- Outer flange of a grab arm's box, from near the hinge to the widest place of the bowl.
- Coordinates: hinge 0,0; X outward, Y up.
- It lies between side plates whose inner faces are 260 mm apart. Its inner face follows R1248 about (82, −1232), from 0° to 71°, then runs on straight for 304 mm.
- Two 20 mm webs stand beneath, 35 to 55 mm from the middle. They are joined to it at 54.5–61.5° and 64.5–71°, and their lugs pass out through it at 32–50°.
- At 0° it meets the lower strip, over a bulkhead.
- Bending: 98 kNm by the lugs, where the opposite flange is 224 mm away.
- 100 a year; outdoors.

As a flange it carries 98 / 0.224, about 438 kN. In 12 mm S355, with two 21 mm slots taken out, 218 mm of width is left: 167 MPa even if the webs gave no help. Plate of that thickness can be laser cut flat and rolled.

The strip is drawn 259.8 mm wide, which leaves 0.1 mm a side, so that the seams to the side plates are all but shut. Laser cutting and the setting of the side plates vary by more than that, so it won't always drop in: the fitter dresses its edges where they bind.

Two rows of slots fit the webs. The four short ones let the webs be welded from outside, after the box is shut and nobody can reach in. The two long ones, about 400 mm, let the lugs through with at least 5 mm spare at each end. All are 1 mm wider than the webs.

The lower end is ground to 60° from the plate's face, leaving a 1 mm root. With the lower strip it forms a V that is filled from outside, while the bulkhead backs the weld.

The model, in OpenSCAD:

```openscad
// Upper back strip. The back's two arcs meet in a V at the belly, where the diaphragm backs the weld.

$fn = 720;

HINGE_R = 370;
FIT_UP = 0.5;  // to each side of what is slid in and welded
ROOT_FACE = 1;  // what a bevel leaves of an edge in a butt weld
VEE_BEVEL = 60;
SEAM_GAP = 0.1;
BELLY = 1232;  // widest place of the bowl, under the hinge
BACK_REACH = 1717;
UPPER_R = 1265;
BACK_SLOPE = 19;
BOX_IN = 130;
BACK_T = 12;
BACK_RECESS = 5;
BOX_START = 175;
SLOT_PLAY = 5;
BACK_SLOTS = [[64.5, 71], [54.5, 61.5]];  // angles on the back's upper arc
HORN_SLOT = [32, 50];
LUG_IN = 35;
LUG_T = 20;
LUG_OUT = LUG_IN + LUG_T;
TIP_T = 15;
eps = 0.1;

function way(angle) = [cos(angle), sin(angle)];

function line(angle, through, beyond = 0) = [angle, through * way(angle) + beyond];

// The point on an edge, so far clockwise from the foot of its normal and so far off it.
function on(edge, along = 0, off = 0) =
    way(edge[0]) * (edge[1] + off) + way(edge[0] - 90) * along;

function arc(centre, radius, start, end) =
    let (steps = ceil($fn * abs(end - start) / 360))
    [for (i = [0 : steps]) centre + radius * way(start + (end - start) * i / steps)];

UPPER_C = [BACK_REACH - HINGE_R - UPPER_R, -BELLY];
BACK = line(90 - BACK_SLOPE, UPPER_C, UPPER_R);
UNDER_BACK = BACK_RECESS + BACK_T;
UPPER_BUTT = [BACK_REACH - HINGE_R - UNDER_BACK + ROOT_FACE, -BELLY];

module band(centre, inner, outer, start, end) {
    polygon(concat(arc(centre, inner, start, end), arc(centre, outer, end, start)));
}

module back_slots(slots, inset, depth) {
    under = UPPER_R - UNDER_BACK;
    turn = inset / UPPER_R * 180 / PI;
    for (slot = slots)
        band(UPPER_C, under - eps, under + depth + eps, slot[0] + turn, slot[1] - turn);
}

module upper_back_blank() {
    difference() {
        linear_extrude(2 * (BOX_IN - SEAM_GAP), center = true)
            polygon(concat(
                arc(UPPER_C, UPPER_R - UNDER_BACK, 0, BACK[0]),
                [on(BACK, BOX_START, -UNDER_BACK), on(BACK, BOX_START, -BACK_RECESS)],
                arc(UPPER_C, UPPER_R - BACK_RECESS, BACK[0], 0)
            ));
        for (z = [LUG_IN, -LUG_OUT])
            translate([0, 0, z - FIT_UP])
                linear_extrude(LUG_T + 2 * FIT_UP) {
                    back_slots(BACK_SLOTS, 0, BACK_T);
                    back_slots([HORN_SLOT], -SLOT_PLAY, BACK_T);
                }
    }
}

// What is ground off the belly edge for its butt weld.
module bevel(angle) {
    rise = 2 * TIP_T;
    run = rise / tan(angle);
    translate(UPPER_BUTT)
        linear_extrude(2 * BOX_IN, center = true)
            polygon([[-rise, -run], [rise, -run], [rise, run]]);
}

difference() {
    upper_back_blank();
    bevel(VEE_BEVEL);
}
```
